A cabinet's side panel, 363 × 448 mm of 1 mm steel, comes off for service. Two screws hold its top; at the bottom it needs two small catches on its inside that locate it without tools. Design the catch. With two per oven we need 2,000 a year.

The panel sits flush in an opening with only 2 mm of air round it. Behind its lower edge stands an upright steel ledge, 1.5 mm thick, which touches the panel's inside and rises 8 mm above that edge. The catch must reach behind this ledge, hold the panel against it, and stop the panel at the height where its screw holes line up. There are 20 mm free behind the panel.

Each catch bears half the panel's weight: 0.363 × 0.448 × 7.85 × 9.81 / 2 = 6.3 N. The panel goes on and off by hand, in room air.

A tongue reaching 8 mm straight down behind the ledge would need the panel lifted by 8 mm within its opening, which has only 2 mm to spare. I slope the tongue at 35° from the vertical instead, so the panel comes in from outside, downward and inward together.

The slope also works as a wedge on the ledge's inner top edge. Without friction, the 6.3 N of weight draws the panel inward with 6.3 / tan 35° = 9 N, and the panel stops when it meets the ledge. That fixes its height as well.

The hook is 1 mm steel DC01, laser cut, bent once, welded to the panel and coated with it. The tongue is 12 mm long and ends about 8 mm below the ledge's top, level with the panel's lower edge. The upright leg of 22 mm gives room for the welds. A width of 40 mm keeps the hook square to the ledge.

The part in CadQuery (millimetres):

```python
"""Panel hook. Its tongue wedges behind the ledge. The origin is the outer corner of the bend,
on the panel's inside and 10.1 above the panel's lower edge; x points into the cabinet, y up."""

import math
import cadquery as cq

SKIN_T = 1
HOOK_W = 40
HOOK_LEG = 22
HOOK_TONGUE = 12
HOOK_ANGLE = 35


def polar(radius, angle):
    return radius * math.cos(math.radians(angle)), radius * math.sin(math.radians(angle))


def slope(angle):
    return math.tan(math.radians(angle))


knee = cq.Vector(SKIN_T, SKIN_T * slope(HOOK_ANGLE / 2))  # inner corner of the bend
tip = cq.Vector(*polar(HOOK_TONGUE + knee.y / 2, HOOK_ANGLE - 90))
inner_tip = tip + cq.Vector(*polar(SKIN_T, HOOK_ANGLE))

hook = (
    cq.Workplane("XY")
    .polyline([
        (0, HOOK_LEG),
        (0, 0),
        (tip.x, tip.y),
        (inner_tip.x, inner_tip.y),
        (knee.x, knee.y),
        (SKIN_T, HOOK_LEG),
    ])
    .close()
    .extrude(HOOK_W / 2, both=True)
    .edges(cq.selectors.NearestToPointSelector((0, 0, 0)))
    .fillet(2 * SKIN_T)
    .edges(cq.selectors.NearestToPointSelector((knee.x, knee.y, 0)))
    .fillet(SKIN_T)
)

result = hook
```
